- Presses a flat heater pack up against a round hot plate and carries plate and beaker on three ceramic legs.
- Datum: plate centre, y to the rear, mm; heights from the lower faces of four 8 mm spacers at (±28, ±28), which the pan is drawn up to.
- M3 studs pass down through it at the spacers and at (14, 48).
- Legs, 8 across, stand below at (0, 56) and (±48.5, -28).
- A live terminal block, 40 x 9 with round ends, hangs through at (0, -36). It can shift 0.5 lengthwise and 0.45 across; keep 3 mm from it.
- Magnets turn 3.5 below the spacers, within 24 of the centre, and drive a stir bar above the plate. Clear them by 2.
- Plate skirt: 122.4 inside.
- Load 15 N; near a 300 °C element. 4,000 a year.

The magnets pull the stir bar through this part, so it must not be magnetic, and it sits by a 300 °C element. That points to stainless 304. It is a flat disc, laser cut and tumbled, with no forming tool to pay for.

Thickness is boxed in from below: 3.5 mm to the magnets less 2 mm of clearance leaves 1.5 mm. I take 1.2 mm, which clears them by 2.3 mm.

At 121 mm across, the disc fits the skirt and leaves 4.5 mm of metal outside the centres of the legs, enough to weld M3 studs there. The five through holes are 3.4 mm for the plate's M3 studs.

The slot for the terminal block is 48 x 17 mm, which is 4 mm clear of the block all round. The block's shift, 0.67 mm when it goes both ways at once, and the pan's own 0.2 mm of play on its studs can bring this down to 3.1 mm, against the 3 mm needed. A slot of 47 x 15.3 mm could come down to 2.8 mm at the ends and 2.5 mm at the sides, up to 0.5 mm short. About 4.6 mm of metal is left between the slot and the nearest stud holes.

The model, in build123d:

```python
"""Pan. z = 0 is its lower face; the spacers' lower faces, the datum for heights, are at z = 1.2."""

from build123d import *

CUT = Mode.SUBTRACT
CLEAR = {3: 3.4, 4: 4.5, 6: 6.6}  # clearance holes by thread
PACK_D = 121
PAN_T = 1.2
PACK_STUDS = [(x, y) for x in (-28, 28) for y in (28, -28)]
PLATE_EARTH = (14, 48)
CREEPAGE = 3
BLOCK_Y = -36
BLOCK = (40, 9)
PLAY = 1  # room for the block's shift and the pan's play on its studs, 0.87 together
thickness = PAN_T
stud_hole = CLEAR[3]
slot = [size + 2 * (CREEPAGE + PLAY) for size in BLOCK]

with BuildPart() as part:
    with BuildSketch():
        Circle(PACK_D / 2)
        with Locations(*PACK_STUDS, PLATE_EARTH):
            Circle(stud_hole / 2, mode=CUT)
        if slot:
            with Locations((0, BLOCK_Y)):
                SlotOverall(*slot, mode=CUT)
    extrude(amount=thickness)

result = part.part
```
